The cap at the tool end of a robot arm has five push keys in a sunk face, and three screw wells beside them that should be hidden, yet easy to reach for service. From the centre of that face, which is a rounded square 50 mm across its flats, 56 mm across its corners and 3 mm deep, the 10 mm keys stand at the centre and at radius 16.5 mm, at 30°, 150°, 210° and 330°, and rise 2.5 mm. The wells are 6.4 mm wide at radius 20.5 mm, at 60°, 180° and 300°; the face is black ABS, and 1,000 covers are needed a year.

A flat cover with holes needs no mould, so it is die cut from black ABS sheet, to match the cap, with adhesive on its back.

At 1 mm thick it leaves the keys 1.5 mm proud, enough to find by touch, and lies 2 mm below the edge of the sunk face, where it is hard to catch and peel.

The outline is 0.2 mm smaller than the face all round. The key holes are 10.8 mm wide, which gives each key 0.4 mm on every side, so a slightly shifted panel doesn't rub. Between a key hole and the nearest well, 1.7 mm of face is left for the adhesive.

A notch 6 mm wide and 1.8 mm deep at 0° lets a blade lift the panel. It lies midway between two wells, so it uncovers neither.

CAD program (CadQuery, mm):

```python
"""Keypad panel. Self-adhesive; it hides the cap's screws."""

import math
import cadquery as cq

sin, cos = (lambda a, f=f: f(math.radians(a)) for f in (math.sin, math.cos))


PANEL_THICK = 1
PANEL_NOTCH = (6, 2)  # to lift a panel by
PANEL = (25, 28)
KEY_PITCH, KEY_ANGLES = 16.5, (30, 150, 210, 330)
KEY_SPOTS = [(0, 0), *((KEY_PITCH * cos(a), KEY_PITCH * sin(a)) for a in KEY_ANGLES)]  # enable, hand guiding, record, replay, tool
KEY_HOLE = 10.8


def polar(r, angle):
    return r * cos(angle), r * sin(angle)


def rounded_square(flat, corner, inset=0, start=180):
    """A smooth outline with these half widths across its flats and its corners."""
    points = [polar(flat + (corner - flat) * sin(2 * a) ** 2 - inset, a) for a in range(start, start + 360, 10)]
    return cq.Workplane("XY").spline(points, periodic=True, parameters=list(range(len(points) + 1)), makeWire=True)


width, depth = PANEL_NOTCH
notch = (
    cq.Workplane("XY")
    .box(2 * depth, width, PANEL_THICK, centered=(True, True, False))
    .edges("|Z")
    .fillet(1)
    .translate((PANEL[0], 0, 0))
)

panel = (
    rounded_square(*PANEL, inset=0.2)
    .extrude(PANEL_THICK)
    .cut(notch)
    .faces(">Z")
    .workplane(origin=(0, 0, 0))
    .pushPoints(KEY_SPOTS)
    .hole(KEY_HOLE)
)

result = panel
```
